At the front of a low vehicle, two air springs carry a deck, and each needs a support on the axle tube, which is 140 mm across. From the tube's axis, the spring's seat is 17 mm up and its centre 160 mm forward. The spring has a base 108 mm square with four M8 holes on a 90 mm square, and a filling valve 8 mm thick that hangs 18 mm below its centre and must be reached from underneath. The second spring stands 146 mm to the side. Each normally carries 1.23 kN, and is rated 4 kN. The floor is 106 mm below the axis, and 25 mm must stay free above it. The yearly need is 100, for indoor use.

The spring hangs well ahead of the tube, so this is a short cantilever, and a folded U gives it depth for little metal. I laser-cut and fold it from 4 mm S235, which welds directly to the tube.

The top is 122 mm wide over the cheeks: 7 mm beyond the base on each side, and 24 mm clear of the next bracket. Between the bends 106 mm of it is flat, so the base runs 1 mm onto each bend, which has dropped less than 0.1 mm there; the base still sits firmly on the flat. The cheeks are 95 mm deep at the tube. At the spring's full 4 kN, 91 mm from the tube, they see 4,000 × 91 / 12,000 mm³ = 30 MPa. Their rear edges follow the tube round and under it, giving about 76 mm of weld each, and the top's middle runs on to meet the tube. Toward the front they slope up.

The lowest edge is 28 mm above the floor. A 24 mm hole lets the valve through. The M8 holes end 3.5 mm from the bends, so they are drilled after folding.

The model, in CadQuery:

```python
"""Low bracket."""

import math
import cadquery as cq

CLEARANCE = {3: 3.4, 4: 4.5, 5: 5.5, 6: 6.6, 8: 9, 10: 11}
TUBE_D = 140
PLATE_T, BEND_R = 4, 4
BRACKET_W = 122
BRACKET_DEPTH = 95
BRACKET_LIP = 22
LOW_TOP = 17
LOW_PAD_X = 160
BRACKET_NOSE = 59
BRACKET_HEEL, VALVE_HOLE_D = 40, 24
PAD_HOLES = 90


def channel(length, width, depth, top, t=PLATE_T, r=BEND_R):
    """A folded U along x with its back at the height top and its legs hanging down."""
    base = cq.Workplane("XY", origin=(0, 0, top - depth))
    outer = base.box(length, width, depth, centered=(False, True, False)).edges("|X and >Z").fillet(r + t)
    inner = base.box(length, width - 2 * t, depth - t, centered=(False, True, False)).edges("|X and >Z").fillet(r)
    return outer.cut(inner)


def on_tube(z):
    return math.sqrt((TUBE_D / 2) ** 2 - z ** 2)


top = LOW_TOP
pad_x = LOW_PAD_X

nose, bend, bottom = pad_x + BRACKET_NOSE, top - PLATE_T - BEND_R, top - BRACKET_DEPTH

side = (
    cq.Workplane("XZ")
    .moveTo(BRACKET_HEEL, bottom)
    .lineTo(nose - BRACKET_DEPTH + BRACKET_LIP, bottom)
    .lineTo(nose, top - BRACKET_LIP)
    .lineTo(nose, top)
    .lineTo(on_tube(bend), top)
    .lineTo(on_tube(bend), bend)
    .threePointArc((TUBE_D / 2, 0), (BRACKET_HEEL, -on_tube(BRACKET_HEEL)))
    .close()
    .extrude(BRACKET_W, both=True)
)

tongue = cq.Workplane("XY", origin=(on_tube(top - PLATE_T), 0, top - PLATE_T)).box(
    BRACKET_NOSE, BRACKET_W - 4 * PLATE_T - 2 * BEND_R, PLATE_T, centered=(False, True, False)
)

result = (
    channel(nose, BRACKET_W, BRACKET_DEPTH, top)
    .intersect(side)
    .union(tongue)
    .copyWorkplane(cq.Workplane("XY", origin=(pad_x, 0, top)))
    .rarray(PAD_HOLES, PAD_HOLES, 2, 2)
    .circle(CLEARANCE[8] / 2)
    .moveTo(0, 0)
    .circle(VALVE_HOLE_D / 2)
    .cutBlind(-PLATE_T)
)
```
